- Ties the closed end of a hydraulic cylinder to the base of a jack and lets the cylinder rock slightly.
- From the cylinder's centre line outward: an eye 25 mm thick, then on each side a 1 mm gap and a lug 15 mm thick. All bores are 25 mm.
- The lugs are welded and painted, so the width over them varies by a millimetre or two.
- The pin goes in from one side after the cylinder is in place, and must come out again for service.
- Thrust: 107 kN at rated load, 118 kN at the relief valve's setting.
- 1,000 a year. Greased at assembly, exposed to grit and water.

At 118 kN the pin is in double shear: 59 kN on each 24.9 mm section is 121 MPa. Bending governs. From the middle of a lug to the middle of half the eye is 14.75 mm, which gives 0.87 kN m and about 570 MPa. Plain structural steel would yield, so it is 42CrMo4, turned, hardened and ground, and greased against rust.

The 0.1 mm of play in the 25 mm bores lets it slide in by hand. Circlips hold both ends, so either side can be opened for service. Their grooves are the standard 23.9 mm for a 25 mm shaft, 60 mm apart inside. The lugs measure 57 mm over their outer faces. The 3 mm left over takes up plate, weld and paint, and a shim fills what remains. The pin is 68 mm long, with 1 mm chamfers to lead it through three bores.

The part in CadQuery (millimetres):

```python
"""Anchor pin."""

import cadquery as cq

HEAVY_T = 15
PIN_D, PIN_PLAY, CHAMFER = 25, 0.1, 1
SHAFT_D = PIN_D - PIN_PLAY
END_PLAY = 3
CLIP_GROOVE_D = 23.9
CLIP_GROOVE_W = 1.3
CLIP_END = 4
LUG_Y = 21
ANCHOR_GRIP = 2 * LUG_Y + HEAVY_T + END_PLAY

grip = ANCHOR_GRIP
length = grip + 2 * CLIP_END

shaft = (
    cq.Workplane("XY")
    .circle(SHAFT_D / 2)
    .extrude(length / 2, both=True)
    .faces("<Z or >Z")
    .edges()
    .chamfer(CHAMFER)
)

ring = (
    cq.Workplane("XY", origin=(0, 0, grip / 2))
    .circle((PIN_D + 1) / 2)
    .circle(CLIP_GROOVE_D / 2)
    .extrude(CLIP_GROOVE_W)
)

result = shaft.cut(ring).cut(ring.mirror("XY"))
```
